Two parallel roller chains form the upper run of a robot's track, and this part lifts them to take up wear while keeping them from wandering sideways. From the track's middle the chains lie 15 mm to each side. Their inner plates are 9.6 mm high and 7 mm wide overall, the outer plates 9.2 mm wide overall, and the pins 3.6 mm thick and 11.8 mm long. Cleats cross both chains 6.5 mm above the pin line. A shelf lies 20.9 mm below the pin line of a new chain; two M8 studs, 125 mm either side of the middle, rise through it, each with a 6.8 mm high nut above the shelf. The sprocket axles are 228.6 mm either side of the middle, which limits the length to 350 mm. The lift is 50 mm, and the chains pull 740 N together at the peak. It works in grit, without oil. Six are needed a year.

At full lift the chains press down with about 2 × 740 × sin 28° = 700 N while they slide over the part in grit, so I mill it from acetal, which needs no oil.

- **Slide faces:** the base sits 7 mm above the shelf, to leave room for the nuts. The faces are 9 mm high, which puts them 0.1 mm under a new chain's plates. At 38 mm wide they carry both inner plates of each chain.
- **Ends:** they slope at 35°, steeper than the chain's 28° at full lift, so it leaves over the crests, which are rounded to 25 mm.
- **Keel:** it stands between the chains in two steps. Up to 2.5 mm below the pin line it is 20 mm wide, so the outer plates bear on it. Above that it is 17 mm, which clears the pin ends by 0.6 mm a side. It stops 3.4 mm under the cleats.
- **Studs:** they screw into M8 threads that run right up through the 17 mm high keel.

The part in build123d (millimetres):

```python
"""Tension shoe."""

import math
from functools import cache
from build123d import *

DOWN = (Align.CENTER, Align.CENTER, Align.MAX)
GUIDE_T = 13
GUIDE_H = 16
KEEL_WIDE, KEEL_H, KEEL_WALL = 17, 8, 2.5  # the keel stands this far above the slide faces, between the two chains and clear of the pins' heads
KEEL_STEP, KEEL_STEP_H = 20, 2.4  # below the pins the keel is wider, and the outer link plates bear on it
SHOE_L, SHOE_GAP, SHOE_TOE, SHOE_SLOPE, SHOE_R = 330, 7, 2, 35, 25  # under the upper run
SHOE_STUD = (8, 85)
SHOE_STUD_X = (-125, 125)


def mouth(point, outward):
    """Where a hole begins; z points out of the metal."""
    return Location(Plane(origin=point, z_dir=outward))


def outline(*corners):
    """A plate's outline; corners are (x, y, radius)."""
    with BuildSketch() as plate:
        Polygon(*[(x, y) for x, y, _ in corners], align=None)
        for x, y, radius in corners:
            if radius:
                fillet(plate.vertices().sort_by_distance((x, y))[0], radius)
    return plate.sketch


def drilled(diameter, depth):
    Cylinder(diameter / 2, depth, align=DOWN, mode=Mode.SUBTRACT)


RUNNER_HALF = KEEL_WIDE / 2 - KEEL_WALL + GUIDE_T  # half the shoe's width


def runner(length, toe, slope, height, radius):
    """Side view of the shoe: it rises from a toe at each end."""
    half = ((length / 2, 0, 0), (length / 2, toe, 1), (length / 2 - (height - toe) / slope, height, radius))
    return outline(*half, *[(-x, y, r) for x, y, r in reversed(half)])


def shoe_outline(rise=0):
    return runner(SHOE_L, SHOE_TOE, math.tan(math.radians(SHOE_SLOPE)), GUIDE_H - SHOE_GAP + rise, SHOE_R)


@cache
def make_tension_shoe():
    """Both chains slide on it, with its keel between them; it is jacked up on two studs.

    x runs along the track and y up; y = 0 is the base, 7 mm above the shelf before any lift, and z = 0 is the track's middle.
    """
    with BuildPart() as shoe:
        extrude(shoe_outline(), amount=RUNNER_HALF, both=True)
        extrude(shoe_outline(KEEL_STEP_H), amount=KEEL_STEP / 2, both=True)
        extrude(shoe_outline(KEEL_H), amount=KEEL_WIDE / 2, both=True)
        with Locations(*[mouth((x, 0, 0), (0, -1, 0)) for x in SHOE_STUD_X]):
            drilled(SHOE_STUD[0], GUIDE_H + KEEL_H)
    return shoe.part


result = make_tension_shoe()
```
